I'm after one small pin for two places in the lever that locks a drone's folding arm. In one, the lever swings on a fixed lug. In the other, a finger catch rocks inside the lever.

The lever is 22 wide, with a slot of 14.2 down its middle; lug and catch are both 14 wide. All holes are 5 mm. The pivot on the lug is the harder case: it takes up to 1.5 kN across the pin when the lever is shut. The catch sees only a finger and a spring.

The motion is slow, by hand, a few times a day, often wet. Fitters must be able to put it in and take it out in the field without a press. Each drone has sixteen, so 800 a year.

Double shear at 1.5 kN is only 39 MPa; bending decides. Between cheeks 3.9 thick and a lug 14 wide the pin sees about 4.2 N m, or 350 MPa at this diameter. Mild steel would bend, so it is 42CrMo4 bar, bought tempered, which yields at 700 MPa or more.

The shank is 4.94, a sliding fit by hand in the 5 mm holes. A head 8 across and 1.5 high stops it on one side of the lever. On the other, a groove 3.2 across and 0.65 wide takes a standard E-clip, which comes off with a small screwdriver. The groove starts 22.2 from the head, so the clip never pinches the lever, and 2 mm of pin beyond it backs the clip up.

The groove lies outside the lever, where there is no bending. The pin is turned complete and nickel-plated against rain.

The model, in CadQuery:

```python
"""Lever pin."""

import cadquery as cq

LEAD_IN = 0.5
SIDE_PLAY = 0.2
PIN_D = 5
PIN_PLAY = 0.06
LEVER_W = 22
LEVER_PIN = (PIN_D, LEVER_W, 8, 1.5, 3.2, 0.65)  # shank, grip, head, its height, groove for DIN 6799, its width
PIN_END = 2


def ring(outer, inner, height):
    return cq.Workplane("XY").circle(outer / 2).circle(inner / 2).extrude(height)


def clip_pin(d, grip, head, head_h, groove, groove_w):
    """Head on z = 0, shank down to the groove of its E-clip."""
    return (
        cq.Workplane("XY")
        .circle(head / 2)
        .extrude(head_h)
        .faces("<Z")
        .workplane()
        .circle((d - PIN_PLAY) / 2)
        .extrude(grip + SIDE_PLAY + groove_w + PIN_END)
        .faces("<Z or >Z")
        .edges()
        .chamfer(LEAD_IN)
        .cut(ring(head, groove, groove_w).translate((0, 0, -grip - SIDE_PLAY - groove_w)))
    )


result = clip_pin(*LEVER_PIN)
```
